This stationary frame fills a rotary tablet press's dies with food powder and comes off for washing; 80 are needed a year. Angles run with the turret from the pressing point, sizes from its axis and the hard-chromed table's top: 12 mm die bores pass at radius 260 mm and 40 rpm, their punches 0.2 mm proud until 52°, sinking until 78° and rising to the dose between 110° and 126°. A 26 mm spout normally ends 23–35 mm up at 297 mm/58°, a 92 mm paddle turns at 288 mm/66.5° under a 46 mm wide gear case, the opposite feeder's surplus arrives in a groove at radii 218–238 mm, raised punch tips pass 29 mm up, and three M10-tapped supports at 344 mm/65.5°, 328 mm/116° and 328 mm/132° hold the sole 0.05–0.1 mm above the table. M4 screws fix the gear case and four other parts to the frame: a plough that lifts the surplus out of the groove onto the dies, a blade at the first end that steers the tablets off the table, and at the last end a scraper that levels the dies and a blade that holds back stray dust.

With so small a gap the sole may touch the turning table, so the frame is bronze, which can rub on hard chrome without seizing. It is milled from plate from both sides. The sole is lapped and left bare; the rest is plated. Three lugs set height and tilt without straining the frame, whose 25 mm height leaves 4 mm under the raised punch tips.

A part collar at the inlet stands 39 mm high, above the spout's mouth, so the heap of powder chokes the flow. The paddle has a 94 mm bowl with a window to the dies. A channel under the frame continues the filling to 104°, so each die stays open for 54° / 240° a second = 0.22 s.

Next comes a 27 mm land. It is wider than a die bore, so no die joins the filling side to the metering window. Channels under the two ends let surplus in and out, and a 0.5 mm groove in the sole clears the proud punches.

The model, in CadQuery:

```python
"""Feeder. Open frame of plated bronze with a bare, lapped sole. The spout feeds the paddle, which sweeps the dies during their fill stroke. A land shuts the filling channel off from the metering window,
which is open to the scraper and the return groove. The other feeder's surplus comes in under the nose."""

import math
import cadquery as cq

UP = (0, 0, 1)


def sin(angle):
    return math.sin(math.radians(angle))


def cos(angle):
    return math.cos(math.radians(angle))


def polar(r, angle):
    """The point at that radius and track angle."""
    return -r * sin(angle), -r * cos(angle)


def facing(point, toward):
    """An upright frame at a point of the sole, its x running toward another."""
    return cq.Plane(origin=(*point, 0), xDir=(toward[0] - point[0], toward[1] - point[1], 0), normal=UP)


PITCH_R = 260
TABLE_R = 305
DRUM_R = 216
RETURN_GROOVE = (218, 238)
CORNER_R = 7
INLET_R, INLET_D, INLET_ANGLE, INLET_WALL, INLET_FLOOR = 297, 44, 58, 5, 3  # the feeder's inlet, over the paddle's vanes
INLET_THROAT, INLET_THROAT_D = polar(274, 57), 30  # where it opens into the filling window
SPOUT_END = polar(INLET_R, INLET_ANGLE)
FEEDER_H = 25
FEEDER_Y = 195
FEEDER_R = TABLE_R - 2
ROOF_Z = 10
CASE_Z = 11.5
FEEDER_WINDOWS, FEEDER_GROOVE = [(PITCH_R, 30, 54, 73), (251, 50, 116, 126)], (PITCH_R, 16, 38, 59)  # filling and metering window: radius, width, angles
FEEDER_CHANNELS = [(226.5, 24, 36, 70), (PITCH_R, 30, 73, 101), (246, 60, 124, 150)]  # under the frame: return inlet, filling channel, outlet of the surplus
PLOUGH_HEEL = polar(RETURN_GROOVE[0], 49)
PLOUGH_TIP = polar(RETURN_GROOVE[1], 58)
PLOUGH_GATE = 22
PLOUGH_FACE = facing(PLOUGH_HEEL, PLOUGH_TIP)  # x runs along the plough's face, and the powder comes from +y
PLOUGH_SCREWS, FEEDER_ARM = [polar(229, a) for a in (59, 66)], (FEEDER_R, FEEDER_R + 10, 110, 143)
PILLAR_SITES, LUG_D, LUG_H, COLLAR_R = [(344, 65.5), (328, 116), (328, 132)], 30, 39, 277  # the third pillar sets the sole's tilt
PILLARS = [polar(*site) for site in PILLAR_SITES]
FEED_MODULE = 1.5
FEED_TEETH = 20
PINION_R = 316
PADDLE_R = 288
PADDLE_ANGLE = 66.5
PADDLE_D = 92
GEAR_PITCH = FEED_MODULE * FEED_TEETH  # from paddle gear to idler, and from there to the pinion
PINION_ANGLE = PADDLE_ANGLE + math.degrees(math.acos((PINION_R ** 2 + PADDLE_R ** 2 - 4 * GEAR_PITCH ** 2) / (2 * PINION_R * PADDLE_R)))
PINION_AT, PADDLE_AT = polar(PINION_R, PINION_ANGLE), polar(PADDLE_R, PADDLE_ANGLE)
GEAR_CASE = facing(PADDLE_AT, PINION_AT)
CASE_HALF = 23
CASE_END = 86
CASE_SCREWS = [(CASE_END - 6, y) for y in (-14, 14)]
PINION_BUSH_D = 14
RETURN_SCREWS = (138, 141.5)  # track angles
BLADE_SCREWS, SCRAPER_SCREWS = [(x, 17) for x in (-160, -195)], [(x, 17) for x in (-156, -176)]


def boss(d, z0, z1, points):
    """A cylinder from z0 to z1 at each point."""
    return cq.Workplane("XY", origin=(0, 0, z0)).pushPoints(points).circle(d / 2).extrude(z1 - z0)


def arc(r0, r1, a0, a1, z0, z1):
    """A sector of a ring, between two track angles."""
    middle = (a0 + a1) / 2
    return (
        cq.Workplane("XY", origin=(0, 0, z0))
        .moveTo(*polar(r0, a0))
        .threePointArc(polar(r0, middle), polar(r0, a1))
        .lineTo(*polar(r1, a1))
        .threePointArc(polar(r1, middle), polar(r1, a0))
        .close()
        .extrude(z1 - z0)
    )


def arc_slot(r, width, a0, a1, z0, z1):
    """A curved slot; the angles are those of its round ends' centres."""
    half, middle = width / 2, (a0 + a1) / 2

    def tip(angle, way):
        (x, y), (dx, dy) = polar(r, angle), polar(half, angle + way)
        return x + dx, y + dy

    return (
        cq.Workplane("XY", origin=(0, 0, z0))
        .moveTo(*polar(r - half, a0))
        .threePointArc(polar(r - half, middle), polar(r - half, a1))
        .threePointArc(tip(a1, 90), polar(r + half, a1))
        .threePointArc(polar(r + half, middle), polar(r + half, a0))
        .threePointArc(tip(a0, -90), polar(r - half, a0))
        .close()
        .extrude(z1 - z0)
    )


def case_plan(grow=0):
    """The gear case's outline, from the paddle's axis on."""
    half, end = CASE_HALF + grow, CASE_END + grow
    return cq.Sketch().push([(end / 2, 0)]).rect(end, 2 * half).reset().vertices(">X").fillet(9 + grow)


def plough_gate():
    """The way along the plough's face, from the return groove to the filling window."""
    return (
        cq.Sketch()
        .push([((70 - PLOUGH_GATE) / 2, PLOUGH_GATE / 2)])
        .rect(70 + PLOUGH_GATE, PLOUGH_GATE)
        .reset()
        .vertices()
        .fillet(PLOUGH_GATE / 2 - 1)
    )


def feeder_plan():
    plan = (
        arc(DRUM_R + 4, FEEDER_R, 30, 150, 0, FEEDER_H)
        .intersect(cq.Workplane("XY", origin=(-320, 0, 0)).box(170, 2 * FEEDER_Y, FEEDER_H, centered=(False, True, False)))
        .union(arc(*FEEDER_ARM, 0, FEEDER_H))
        .union(boss(INLET_D + 2 * INLET_WALL, 0, FEEDER_H, [SPOUT_END]))
        .union(boss(PADDLE_D + 10, 0, FEEDER_H, [PADDLE_AT]))
        .union(cq.Workplane(GEAR_CASE).placeSketch(case_plan(4)).extrude(FEEDER_H))
        .union(boss(LUG_D, 0, FEEDER_H, PILLARS))
    )
    for r, a in PILLAR_SITES[1:]:
        root = FEEDER_R + 5
        web = cq.Workplane("XY", origin=(0, -(r + root) / 2, FEEDER_H / 2)).box(LUG_D, r - root, FEEDER_H)
        plan = plan.union(web.rotate((0, 0, 0), UP, -a))
    solid = plan.solids().val()

    def hollow(edge):
        """Whether the edge is a sharp inside corner."""
        point = edge.positionAt(0.4)
        normals = [face.normalAt(point) for face in edge.ancestors(solid, "Face")]
        a, b = normals[0], normals[-1]
        return a.dot(b) < 0.97 and solid.isInside(point + (a - b) * 0.2)

    return plan.edges("|Z").filter(hollow).fillet(CORNER_R)


def feeder_collar():
    """Stands before the spout's mouth, so that the heap chokes it."""
    return boss(INLET_D + 2 * INLET_WALL, FEEDER_H, LUG_H, [SPOUT_END]).intersect(
        arc(COLLAR_R, 2 * PITCH_R, 30, INLET_ANGLE + 1, FEEDER_H, LUG_H)
    )


feeder = (
    feeder_plan()
    .union(feeder_collar())
    .union(boss(LUG_D, FEEDER_H, LUG_H, PILLARS))
    .cut(boss(PADDLE_D + 2, INLET_FLOOR, LUG_H, [PADDLE_AT]))
    .cut(boss(INLET_D, INLET_FLOOR, LUG_H, [SPOUT_END]))
    .cut(boss(INLET_THROAT_D, INLET_FLOOR, LUG_H, [INLET_THROAT]))
    .cut(cq.Workplane(GEAR_CASE).workplane(offset=CASE_Z).placeSketch(case_plan(0.1)).extrude(FEEDER_H - CASE_Z))
)
for window in FEEDER_WINDOWS:
    feeder = feeder.cut(arc_slot(*window, 0, FEEDER_H))
for channel in FEEDER_CHANNELS:
    feeder = feeder.cut(arc_slot(*channel, 0, ROOF_Z))
feeder = (
    feeder.cut(cq.Workplane(PLOUGH_FACE).placeSketch(plough_gate()).extrude(ROOF_Z))
    .cut(arc_slot(*FEEDER_GROOVE, 0, 0.5))  # lets the raised lower punches pass
    .cut(boss(PINION_BUSH_D + 1, 0, CASE_Z, [PINION_AT]))
    .cut(boss(10.5, 0, LUG_H, PILLARS))
    .cut(boss(4.5, ROOF_Z, FEEDER_H, PLOUGH_SCREWS))
)
for a in RETURN_SCREWS:
    place = cq.Plane(origin=(*polar(FEEDER_R - 1, a), 11), normal=(*polar(1, a), 0))
    feeder = feeder.cut(cq.Workplane(place).circle(4.5 / 2).extrude(12))
feeder = (
    feeder.cut(cq.Workplane("XZ", origin=(0, -FEEDER_Y, 0)).pushPoints(BLADE_SCREWS).circle(2).extrude(-9))
    .cut(cq.Workplane("XZ", origin=(0, FEEDER_Y, 0)).pushPoints(SCRAPER_SCREWS).circle(2).extrude(9))
    .cut(cq.Workplane(GEAR_CASE).pushPoints(CASE_SCREWS).circle(2).extrude(CASE_Z))
)

result = feeder
```
